The screws that hold a robot's wrist housing are driven through a round opening in its side. Once they are tight, the opening has to be closed.

- The housing is a barrel of 43 mm radius. The opening is 32 mm across, and its axis crosses the barrel's axis at right angles.
- The wall around the opening is at least 4.5 mm thick.
- A fork swings round the barrel with its inner surface at 44.5 mm radius, so nothing may stand proud.
- Inside, a motor housing reaches out to 36 mm radius. It goes in once the screws are tight, and then stands between them and the opening.
- The closure keeps out dust and fingers and carries no other load.
- It must look like part of the painted barrel.
- A technician must be able to take it out and put it back.
- 400 a year, two on each robot.

With no load to carry, a thin curved disc is enough. Its outer face follows the barrel's 43 mm radius, so it lies flush and leaves the fork its 1.5 mm. It is 2.5 mm thick, which keeps it within the wall and 4.5 mm clear of the motor housing.

The disc measures 31.8 mm across. The 0.1 mm all round takes paint and a little silicone, which holds it and peels when the screws must be reached. For that the fork and the motor have to come off first; the disc, which offers no grip outside, is then pushed out from within. Clips would need room behind the wall and could work loose. A 1 mm chamfer on the inner edge leads the disc into the opening.

I print it in ABS. Both faces are curved, which would make it slow to mill, and 400 small discs a year hardly repay a mould. The hollow side goes down on supports, where their marks stay hidden; the outside is painted like the barrel.

The model, in CadQuery:

```python
"""Wrist plug."""

import math
import cadquery as cq

CAP_HEAD = {2.5: 4.5, 3: 5.5, 4: 7, 5: 8.5, 6: 10, 8: 13, 10: 16}  # ISO 4762
SEAM = 1  # between two links of an arm

hub = (25, 3, 6)  # bolt circle, screw, holes of the output

# The outer link of a bend axis. Z is the bend axis
fork_radius = 44  # of the cheeks
gap = 43  # from the middle to a cheek's inner face

# The inner link of a bend axis: a stem that ends in a cross barrel. Z is the bend axis, the stem comes from -X.
offset = 0  # of the roll axis along Y
radius = fork_radius - SEAM
half = gap - SEAM
window_d = math.ceil(hub[0] + CAP_HEAD[hub[1]] + 1)  # The opening in the barrel through which the stem's screws are driven.

PLUG_T = 2.5

barrel = (
    cq.Workplane("XY")
    .workplane(offset=-half)
    .circle(radius)
    .circle(radius - PLUG_T)
    .extrude(2 * half)
    .rotate((0, 0, 0), (0, 0, 1), 180)
)

plug = (
    cq.Workplane("YZ", origin=(0, offset, 0))
    .circle((window_d - 0.2) / 2)
    .extrude(radius + 1)
    .intersect(barrel)
)

# the rim of the inner face
plug = plug.edges("not %LINE").edges("<X").chamfer(1)

result = plug
```
